To recover a survey vehicle, the crew catch a hoop round its nose with a boat hook and make a line fast to it. The hoop lies level, at the height of the body axis.

X runs aft from the nose tip.

- Ends: welded to two stainless straps, 18 thick and 30 high, which start at X 362, 240 mm either side of the axis. There they run 19° to the axis, closing towards the bow.
- Bow: welded to an Ø18 stainless stem on the axis, which is held from X 30 aft.
- Nose: tip radius 80; body radius 136 at X 129, 168 at X 200 and 208 at X 300. The hoop may meet it only at the straps, which lie against it.
- A 12 mm line passes between bow and nose.
- Loads: 2 kN at the bow in any direction; 800 N from the hook anywhere.
- Seawater; hooks and lines rub on it.
- 6 a year.

One Ø18 rod of 316 does the whole job: it matches the straps' thickness, welds to them and needs no coating.

Each leg leaves its strap in line, at 19°, and runs straight for 301 mm. A single bend of 150 mm radius joins the two, so a bending machine makes the part in one stroke. The bow's centre comes to X −23, which leaves 14 mm between rod and nose tip for the line. Along the legs the gap closes gradually, and reaches nothing only at the straps.

A pull up, down or sideways at the bow goes mainly into the stem. The stem slides in its socket, so a forward pull goes through the legs instead, with about 120 MPa. The rod's own worst case is the hook halfway between stem and strap, a developed length of 486 mm. Taken as simply supported, 800 × 486 / 4 = 97 N m. An Ø18 section has 573 mm³, so the stress is 170 MPa, below the 205 MPa yield of soft 316.

The model, in OpenSCAD:

```openscad
// Bail. The hoop round the nose takes the towing and recovery line at its bow, 2 kN in any direction, and a boat hook's 800 N anywhere. The vehicle is hoisted by its lifting plates. Its plan is two straight legs joined by one bend.

$fn = 192;
eps = 0.01;

SKIN_R = 365;
NOSE_TIP_R = 80;
NOSE_TIP_SLOPE = 50;
NOSE_BLEND_R = 320;
OGIVE_SLOPE = 25;
BAIL_D = 18;
BAIL_R = 150;
STRAP_X = [362, 608];
STRAP_T = BAIL_D;

OGIVE_RISE = NOSE_TIP_R * cos(NOSE_TIP_SLOPE) + NOSE_BLEND_R * (cos(OGIVE_SLOPE) - cos(NOSE_TIP_SLOPE));
OGIVE_R = (SKIN_R - OGIVE_RISE) / (1 - cos(OGIVE_SLOPE));
NOSE_L = NOSE_TIP_R + (NOSE_BLEND_R - NOSE_TIP_R) * sin(NOSE_TIP_SLOPE) + (OGIVE_R - NOSE_BLEND_R) * sin(OGIVE_SLOPE);

function ogive_r(x, depth = 0) =
    SKIN_R - OGIVE_R + sqrt(pow(OGIVE_R - depth, 2) - pow(NOSE_L - x, 2));

STRAP_R = OGIVE_R + STRAP_T / 2;
STRAP_SLOPES = [for (x = STRAP_X) asin((NOSE_L - x) / STRAP_R)];
BAIL_END_Y = ogive_r(STRAP_X[0], -STRAP_T / 2);
BAIL_LEG = (BAIL_END_Y - BAIL_R * cos(STRAP_SLOPES[0])) / sin(STRAP_SLOPES[0]);
BOW_X = STRAP_X[0] - BAIL_LEG * cos(STRAP_SLOPES[0]) + BAIL_R * sin(STRAP_SLOPES[0]);

module leg() {
    translate([STRAP_X[0], -BAIL_END_Y, 0])
        rotate([0, 90, 180 - STRAP_SLOPES[0]])
            cylinder(d = BAIL_D, h = BAIL_LEG + eps);
}

module bow() {
    translate([BOW_X, 0, 0])
        rotate([0, 0, 90 + STRAP_SLOPES[0]])
            rotate_extrude(angle = 180 - 2 * STRAP_SLOPES[0])
                translate([BAIL_R, 0])
                    circle(d = BAIL_D);
}

union() {
    leg();
    bow();
    mirror([0, 1, 0]) leg();
}
```
